The right upper arm of this toy robot joins a shoulder pod to a dart launcher. It is hollow, for two lamp wires, and splits lengthwise; this is the half that faces forward and up. 100,000 a year.

Datum is the centre of the shoulder ball, with the arm's line running forward and down, 52.6° below level.

- Pod: a spherical seat of 14.45 radius that is open inboard from 2.35 inside the centre. A level ledge 15.2 above the centre can stop the arm from turning.
- Launcher: its rear face is centred 26.7 along the line and 18.2 outward. Its axis points 26.6° upward from the arm's line and 10° outward. It has an opening of 22.6, usable to 5.6 deep. Three closed pockets lie round it: one on top, to 15.1 from the middle of the rear face, and one at each side on the seam of the arm.
- The wires cross the elbow in a soft sleeve of 3 mm.

The launcher may be pulled with 90 N.

Both joints are rigid, so the shape of the shell can do the holding. It is moulded in ABS with a 2.1 wall and sprayed silver.

The upper end is half of a 28.6 ball, cut off 2.2 inboard of its centre. The pod closes round it with 0.15 of play. A brim with a flat 15.1 above the centre lies under the pod's ledge and stops rotation.

At the elbow a round cuff enters the launcher. This half carries the whole top lug and its share of the two side lugs, which straddle the seam. The pockets close round them, so a pull loads the lugs and no screw.

Inside, the hollow runs out at both ends, which gives the wires a way and lets the core draw. A rib across the cuff keeps it round. Its notch, 2.6 across, squeezes the 3 mm sleeve on the wires. One 4.6 boss takes the screw from the rear half.

CAD program (build123d, mm):

```python
"""Right upper arm front.

The origin is the ball's centre. y runs along the arm's line to the elbow, x points outward, and -z forward and up, square to the seam.
The arm is drawn as a left one; the mirror at the end makes it the right one, with -x outward.
The forearm of this arm is the launcher.
"""

import math
from bisect import bisect
from functools import cache
from itertools import accumulate
from build123d import *

def both_ways(half):
    """An outline that is symmetric about a = 0, from its right half."""
    return [*half, *((-a, *rest) for a, *rest in reversed(half) if a)]


RIB = 1.2
DRAFT, RIB_DRAFT = 1.5, 0.7
SHUT_OFF = 3  # draft of an edge beyond which the mould's halves shut on each other
SMALL = 2.3
SPIGOT, SCREW_FLOOR = 0.8, 1.5  # each boss enters its screw's well
SLEEVE_SEAT_R = 1.3
BALL_X, BALL_DROP, BALL_R, BALL_RIM = 48.3, 3.6, 14.3, -2.2
ARM_WALL = 2.1
ELBOW_X, ELBOW, FOREARM_PITCH = 66.5, (-16.2, -24.8), 26  # ELBOW: (y, z) from the shoulder axis
LAUNCHER_YAW, FIST_YAW = 10, 2
UPPER_ARM = [(-8, 5, 9, 1.5, 1.5, 2), (-5, 3.5, 13.6, 5, 5, 2), (1, 4, 17, 8.2, 7.8, 2.1), (8, 6.2, 20.4, 7, 9.8, 2.2),
             (15, 9.2, 23.4, 4.8, 11.6, 2.2), (18.5, 9.8, 24.6, 5, 12, 2.2), (21, 9.6, 26, 8.2, 11.8, 2.1),
             (23.5, 8, 28.4, 9.5, 11.6, 2), (28, 7.9, 28.5, 11.4, 10.7, 2), (34, 9, 28.2, 12, 8, 2)]
ELBOW_BAND_U, ELBOW_BAND_H = (-4.2, -1), 1.1
CUFF_DEPTH = 5.6
CUFF_R = 11.3
TOP_LUG, TOP_LUG_HALF, TOP_LUG_R = [(-2.95, 8), (0.25, 8), (0.1, 16), (-2.8, 16)], 5.5, 15
SIDE_LUG, SIDE_LUG_R = [(2.75, 0), (2.9, -1.6), (4.2, -3.6), (5.9, -3.6), (6.05, 0), (4.1, 4), (2.85, 4)], (8.6, 13.2)
ARM_SCREW = (6.4, 1.6)
CUFF_RIB, CUFF_RIB_TIP = (18.2, 25), 4.6  # keeps the cuff round and holds the wires' sleeve
SIDE = Location(Plane.YZ)
FAR = 45  # beyond any wall


def tan(degrees):
    return math.tan(math.radians(degrees))


def bearing(a, b):
    return math.degrees(math.atan2(b[1] - a[1], b[0] - a[0]))


def oblong(a0, a1, b0, b1, radius=0):
    return [(a0, b0, radius), (a1, b0, radius), (a1, b1, radius), (a0, b1, radius)]


def outline(corners, grow=0.0, z=0.0):
    """The wire through corners at height z, moved outward by grow."""
    spots = [Vector(c[0], c[1], z) for c in corners]
    turn = math.copysign(1, sum(a.X * b.Y - a.Y * b.X for a, b in zip(spots, spots[1:] + spots[:1])))
    runs = []
    for k, corner in enumerate(corners):
        a, b = (spots[k] - spots[k - 1]).normalized(), (spots[(k + 1) % len(spots)] - spots[k]).normalized()
        tip = spots[k] + (a + b).cross(Vector(0, 0, turn)) * (grow / (1 + a.dot(b)))
        if len(corner) < 3 or not corner[2]:
            runs.append([tip])
            continue
        radius, half = max(corner[2] + grow * math.copysign(1, turn * a.cross(b).Z), 0.1), math.acos(a.dot(b)) / 2
        runs.append([tip - a * (radius * math.tan(half)),
                     tip + (b - a).normalized() * (radius / math.cos(half) - radius), tip + b * (radius * math.tan(half))])
    edges = []
    for run, after in zip(runs, runs[1:] + runs[:1]):
        if len(run) > 1:
            edges.append(Edge.make_three_point_arc(*run))
        edges.append(Edge.make_line(run[-1], after[0]))
    return Wire(edges)


def prism(corners, z0, z1, draft=RIB_DRAFT, grow=0.0):
    """The outline drawn from z0 to z1, narrowing by draft on the way."""
    if not draft:
        return Solid.extrude(Face(outline(corners, grow, z0)), (0, 0, z1 - z0))
    rims = [outline(corners, grow, z0), outline(corners, grow - abs(z1 - z0) * tan(draft), z1)]
    if any(any(corner[2:]) for corner in corners):
        return Solid.make_loft(rims, ruled=True)
    flats = [Wire.make_polygon([a @ 0, a @ 1, b @ 1, b @ 0]) for a, b in zip(*(rim.edges() for rim in rims))]
    return Solid(Shell([Face(wire) for wire in (*rims, *flats)]))


def rod(d, z0, z1, at=(0, 0), draft=0.0):
    """A pin of diameter d at z0, narrowing by draft toward z1."""
    plane, long = Plane((*at, z0), x_dir=(0.8, 0.6, 0), z_dir=(0, 0, z1 - z0)), abs(z1 - z0)
    return Solid.make_cone(d / 2, d / 2 - long * tan(draft), long, plane) if draft else Solid.make_cylinder(d / 2, long, plane)


def fused(first, *rest):
    return first.fuse(*rest) if rest else first


def within(solid, room):
    return Compound((solid & room).solids())


def section(row, side, past, lean, steep, lying):
    """Half a rounded outline at one station. Fullness 2 is an ellipse and 5 nearly square; its sides lean in by the draft."""
    s, a0, a1, below, above, power = row
    high, middle, half = (above if side > 0 else below) + past, (a0 + a1) / 2, (a1 - a0) / 2
    slope = min(tan(DRAFT) * steep * high, 0.6 * half)
    spot = lambda a, h: (*((s + lean * h, a) if lying else (a, s + lean * h)), side * (h - past))
    turns = [k * math.pi / 400 for k in range(401)]
    rise = [math.sin(t) ** (2 / power) if 0 < k < 400 else 0 for k, t in enumerate(turns)]
    fine = [spot(middle + (half - slope * r) * math.copysign(abs(math.cos(t)) ** (2 / power), math.cos(t)), high * r) for t, r in zip(turns, rise)]
    run = [0, *accumulate(map(math.dist, fine, fine[1:]))]
    marks = [(bisect(run, at := run[-1] * k / 16) - 1, at) for k in range(1, 16)]
    between = lambda i, at: [a + (b - a) * ((at - run[i]) / (run[i + 1] - run[i])) for a, b in zip(fine[i], fine[i + 1])]
    points = [Vector(*p) for p in (fine[0], *(between(i, at) for i, at in marks), fine[-1])]
    ways = [(Vector(spot(-slope, way * high)) - spot(0, 0)).normalized() * (run[-1] / 16) for way in (1, -1)]
    return Wire([Edge.make_spline(points, ways, parameters=list(range(17)), scale=False), Edge.make_line(points[-1], points[0])])


def even(rows, count):
    """Rows at even steps, on curves that pass through the given ones and never overshoot them."""
    steps = [math.hypot(b[0] - a[0], max(abs(v - u) for u, v in zip(a[1:-1], b[1:-1]))) for a, b in zip(rows, rows[1:])]
    rates = [[(v - u) / h for u, v in zip(a, b)] for a, b, h in zip(rows, rows[1:], steps)]
    slopes = [rates[0], *([2 * p * q / (p + q) if p * q > 0 else 0 for p, q in zip(a, b)] for a, b in zip(rates, rates[1:])), rates[-1]]
    out = []
    for i in range(count):
        s, k = i * sum(steps) / (count - 1), 0
        while k < len(steps) - 1 and s > steps[k]:
            s, k = s - steps[k], k + 1
        t, h = s / steps[k], steps[k]
        out.append([(1 + 2 * t) * (1 - t) ** 2 * a + t * (1 - t) ** 2 * h * p + t * t * (3 - 2 * t) * b + t * t * (t - 1) * h * q
                    for a, b, p, q in zip(rows[k], rows[k + 1], slopes[k], slopes[k + 1])])
    return out


def grown(rows, grow, opened):
    """The rows of the surface that lies grow outside (or inside) the given one. An opened end, "start" or "end", runs on past the given one."""
    fine, out = even(rows, 500), []
    ends = [(-2 * abs(grow) if "start" in opened else -grow), (2 * abs(grow) if "end" in opened else grow)]
    for row in even(rows, 60):
        s = row[0] + ends[0] + (ends[1] - ends[0]) * (row[0] - rows[0][0]) / (rows[-1][0] - rows[0][0])
        at = min(max(s, rows[0][0]), rows[-1][0]) if grow < 0 else s
        near = [(r, math.copysign(math.sqrt(max(grow**2 - (r[0] - at) ** 2, 0)), grow))
                for r in fine if abs(r[0] - at) <= abs(grow) + 0.01] if abs(grow) > 0.35 else [(row, grow)]
        out.append([s, *(way * (max if grow > 0 else min)(way * r[i] + g for r, g in near) for i, way in ((1, -1), (2, 1), (3, 1), (4, 1))), row[5]])
    return out


def skin(rows, side, grow=0.0, past=0.0, lying=False, opened=(), ends=DRAFT):
    """Half of the smooth body through rows, along y (lying: along x), grown by grow and carried past the parting; ends: their draft."""
    rows = even(grown(rows, grow, opened) if grow else rows, min(2 * len(rows) + 6, 34))
    wires = []
    for k, row in enumerate(rows):
        a, b = rows[max(k - 1, 0)], rows[min(k + 1, len(rows) - 1)]
        steep = min(math.hypot(1, max(abs(b[1] - a[1]), abs(b[2] - a[2])) / (b[0] - a[0])), 4)
        wires.append(section(row, side, past, tan(ends) * (1 - 2 * k / (len(rows) - 1)), steep, lying))
    return Solid.make_loft(wires)


def head_d(screw):
    return 1.9 * screw


def bosses(spots, screw, side):
    """The posts that screws bite into; each stands over the parting by its spigot."""
    return [rod(2 * screw, -side * SPIGOT, side * FAR, at, -1) for at in spots]


def pilots(spots, screw, side):
    return [rod(0.8 * screw, -side * (SPIGOT + 0.4), side * 4 * screw, at, 0.6) for at in spots]


def wells(spots, screw, side):
    """The tubes that screws are put down."""
    return [rod(head_d(screw) + 0.5 + 2 * RIB, 0, side * FAR, at, -1) for at in spots]


def well_bores(spots, screw, side, grow=0.0):
    return [rod(head_d(screw) + 0.5 + 2 * grow, side * (SPIGOT + SCREW_FLOOR - grow), side * FAR, at, -1) for at in spots]


def screw_holes(spots, screw, side):
    """In each well: the bore for the head, the hole for the shank and the seat for the boss."""
    return [*well_bores(spots, screw, side), *(rod(screw + 0.2, -side, side * 4, at) for at in spots),
            *(rod(2 * screw + 0.2, -side, side * SPIGOT, at) for at in spots)]


def rib(a0, a1, b0, b1, side, tip=0.0, root=30.0):
    """A rib with these sizes at its tip, which thickens toward the wall."""
    return prism(oblong(a0, a1, b0, b1), side * tip, side * root, -RIB_DRAFT)


def trimmed(features, middle, holes=()):
    """Ribs and bosses, with their blind holes, cut off in the middle of the wall."""
    return within(fused(*features).cut(*holes) if holes else fused(*features), middle)


ELBOW_FROM_BALL = (ELBOW[0], ELBOW[1] + BALL_DROP)
ARM_SLOPE = bearing((0, 0), ELBOW_FROM_BALL)
ARM_FRAME = Pos(BALL_X, 0, -BALL_DROP) * Rot(ARM_SLOPE, 0, 0)  # upper arm, from the shoulder axis


def forearm_frame(way):
    """Forearm from the shoulder axis; way is 1 on the left. Its z points to the robot's right."""
    yaw = -FIST_YAW if way > 0 else -LAUNCHER_YAW
    forward = Location(Plane(origin=(0, 0, 0), x_dir=(0, -1, 0), z_dir=(-1, 0, 0)))
    return Pos(way * ELBOW_X, *ELBOW) * Rot(FOREARM_PITCH, 0, 0) * Rot(0, 0, yaw) * forward


def ball(side, grow=0.0, past=0.0, rim=BALL_RIM):
    sphere = Solid.make_sphere(BALL_R + grow, Plane((0, 0, 0), x_dir=(0, 0, -side), z_dir=(1, 0, 0)))
    return within(sphere, prism(oblong(rim, 30, -30, 30), -side * past, side * 30, 1))


def arm_room(side, depth=ARM_WALL, past=1.0):
    return fused(skin(UPPER_ARM[1:], side, -depth, past, opened=("end",)), ball(side, -depth, past + 0.2, BALL_RIM - depth))


def in_forearm(solid, way):
    """What is drawn on that side's forearm, in the frame of the left upper arm."""
    placed = forearm_frame(way) * solid
    return ARM_FRAME.inverse() * (placed if way > 0 else placed.mirror(Plane.YZ))


@cache
def cuff_lugs(way, grow=0.0):
    """In the forearm's frame. Their faces lie along the pulls of both moulds, and the two at the sides straddle the cuff's seam."""
    tilt, (root, tip) = FOREARM_PITCH - ARM_SLOPE - 180, SIDE_LUG_R
    sphere = lambda r, along: Solid.make_sphere(r + grow, Plane((along, 0, 0), x_dir=(0, -1, 0), z_dir=(1, 0, 0)))
    taper = prism(oblong(-6, 6, -TOP_LUG_HALF - 0.8, TOP_LUG_HALF + 0.8), 6, 17, 10, grow).rotate(Axis.X, -90)
    top = within(fused(*(prism(TOP_LUG, 0, side * 8, 0.6, grow) for side in (1, -1))), taper & sphere(TOP_LUG_R, 0))
    lugs = [top.rotate(Axis.Z, tilt)]
    for side in (1, -1):
        seam = -side * CUFF_R * math.sin(math.radians(FIST_YAW if way > 0 else LAUNCHER_YAW)) * tan(tilt)
        lug = within(prism(SIDE_LUG, side * root, side * 15, 0.6, grow), sphere(tip, 4.4))
        lugs.append(lug.rotate(Axis.Z, tilt).moved(Pos(0, seam)))
    return lugs


def elbow_band(side, way):
    """The face of it that would be undercut is filled out along the pull."""
    slab = in_forearm(prism(oblong(*ELBOW_BAND_U, -25, 25), -25, 25, 0), way)
    rim = Wire.make_circle(CUFF_R + 0.4, Plane((ELBOW_BAND_U[side > 0] - side * 0.05, 0, 0), x_dir=(0, side, 0), z_dir=(1, 0, 0)))
    return within(skin(UPPER_ARM, side, ELBOW_BAND_H), slab + Solid.extrude(in_forearm(Face(rim), way), (0, side * 0.3, -side * 18)))


def cuff_end(side, way, grow=0.0):
    """What lies beyond the cuff. The back half ends nearly square to its parting, so that it draws."""
    beyond = in_forearm(prism(oblong(CUFF_DEPTH - grow, 30, -25, 25), -25, 25, 0), way)
    if side < 0:
        return beyond
    return Solid.extrude((beyond & Face.make_rect(200, 200)).face().moved(Pos(0, 2 * tan(SHUT_OFF), -2)), (0, -20 * tan(SHUT_OFF), 20))


def upper_arm_half(side, way):
    top = BALL_R + 0.8
    brim = prism(both_ways([(BALL_R - 0.8, 2), (top * abs(tan(ARM_SLOPE + 90)), top)]), BALL_RIM, BALL_RIM + 2, 0)
    x, s = CUFF_RIB
    tongue = prism(oblong(x - 4, x + 4, s - 0.55, s + 0.55), side * 0.05,
                   side * (CUFF_RIB_TIP + 0.5), -RIB_DRAFT) - Pos(x, s) * Rot(90, 0, 0) * rod(2 * SLEEVE_SEAT_R, -2, 2)
    cuff_rib = rib(0, 32, s - 0.65, s + 0.65, side, CUFF_RIB_TIP) + tongue
    with BuildPart() as arm:
        add([ball(side), skin(UPPER_ARM, side), elbow_band(side, way)])
        add(cuff_end(side, way), mode=Mode.SUBTRACT)
        add([within(in_forearm(lug, way), rod(200, 0, side * 30)) for lug in cuff_lugs(way)[side > 0:]])
        add(within((SIDE * brim).rotate(Axis.X, -ARM_SLOPE),
                   prism(oblong(BALL_RIM + 0.2, BALL_RIM + 1.9, -30, 30), 0, side * 30, 0.6)))  # its flat keeps the arm from turning in the pod
        add(arm_room(side), mode=Mode.SUBTRACT)
        if side < 0:
            add(trimmed([cuff_rib, *bosses([ARM_SCREW], SMALL, -1)], arm_room(-1, ARM_WALL / 2, 1.5), pilots([ARM_SCREW], SMALL, -1)))
        else:
            add(trimmed([cuff_rib, *wells([ARM_SCREW], SMALL, 1)], arm_room(1, ARM_WALL / 2, 1.5)))
            add(screw_holes([ARM_SCREW], SMALL, 1), mode=Mode.SUBTRACT)
    return arm.part


piece = upper_arm_half(-1, -1)
about = Plane.YZ

with BuildPart() as other:
    add(piece)
    mirror(about=about, mode=Mode.REPLACE)

result = other.part
```
